A carriage on a linear axis trips three flat inductive sensors with this piece: one for home and one for each limit. The carriage's upright edge is 15 mm thick, with two M3 threads 12 mm apart at mid-thickness. The sensors' faces lie 2 mm behind that edge's plane, and their sensing points 42.5 mm below the threads. They detect steel at up to 4 mm. At each end of the working travel the limit sensor is 14 mm ahead of the threads' middle. It must trip 2 mm later and stay on until the carriage stops, at most 25 mm past the working travel. The carriage runs at 1,000 mm/s. We build 200 axes a year, for use indoors.

Inductive sensors see steel best, so the flag is 1.5 mm DC01, laser-cut, tumbled and zinc plated. It can stay flat: screwed to the carriage's edge, it passes the sensors with the 2 mm gap that the brief gives, half their range.

The width follows from the limits. A sensor 14 mm ahead that must trip after 2 mm needs an edge 12 mm from the middle, so the flag is 24 mm wide. At 25 mm past the travel its middle is 11 mm beyond the sensor, which is still covered by 1 mm. At full speed the home sensor sees it for 24 ms.

It hangs 47 mm below the screws, 4.5 mm past the sensing points. Above them it ends at 6 mm, inside the carriage's edge. Two 3.4 mm holes keep it from turning.

The model, in build123d:

```python
"""X flag."""

from build123d import *

SHEET = 1.5
CLEAR = {3: 3.4, 4: 4.5, 5: 5.5, 6: 6.6, 8: 9, 10: 11}
FLAG_W, FLAG_SCREWS = 24, (-6, 6)
CUT = Mode.SUBTRACT
AXES = {"X": Vector(1, 0, 0), "Y": Vector(0, 1, 0), "Z": Vector(0, 0, 1)}


def toward(way):
    return AXES[way[1]] * (1 if way[0] == "+" else -1)


def spot(axis, level, point):
    """The point at level on the axis, with the two other coordinates in their order."""
    a, b = point
    return {"X": (level, a, b), "Y": (a, level, b), "Z": (a, b, level)}[axis]


def on(way, level, points=((0, 0),)):
    """Places on a face that looks along way, with z out of the metal."""
    return [Plane(spot(way[1], level, p), x_dir=AXES["Y" if way[1] == "X" else "X"], z_dir=toward(way)).location for p in points]


def grid(first, second):
    return [(a, b) for a in first for b in second]


def both(half, middle=0):
    return middle - half, middle + half


def outline(corners):
    """A polygon; a third number rounds that corner."""
    area = sum(a[0] * b[1] - a[1] * b[0] for a, b in zip(corners, corners[1:] + corners[:1]))
    with BuildSketch() as sketch:
        Polygon(*[c[:2] for c in (corners if area > 0 else corners[::-1])], align=None)
        for radius in sorted({c[2] for c in corners if len(c) > 2}):
            fillet([sketch.vertices().sort_by_distance((*c[:2], 0))[0] for c in corners if c[2:] == (radius,)], radius)
    return sketch.sketch


def panel(a, b, radius):
    return outline([(a[0], b[0], radius), (a[1], b[0], radius), (a[1], b[1], radius), (a[0], b[1], radius)])


def prism(sketch, axis, span, mode=Mode.ADD):
    plane = {"X": Plane.YZ.offset(span[0]), "Y": Plane.XZ.offset(-span[0]), "Z": Plane.XY.offset(span[0])}[axis]
    extrude(plane * sketch, amount=span[1] - span[0], dir=AXES[axis], mode=mode)


def rod(d, axis, span, centres=((0, 0),), mode=Mode.ADD):
    with Locations(*on("+" + axis, sum(span) / 2, centres)):
        Cylinder(d / 2, abs(span[1] - span[0]), mode=mode)


def holes(d, axis, span, centres=((0, 0),)):
    rod(d, axis, span, centres, CUT)


with BuildPart() as flag:
    prism(panel(both(FLAG_W / 2), (-47, 6), 2), "Y", (0, SHEET))
    holes(CLEAR[3], "Y", (0, SHEET), grid(FLAG_SCREWS, [0]))

result = flag.part
```
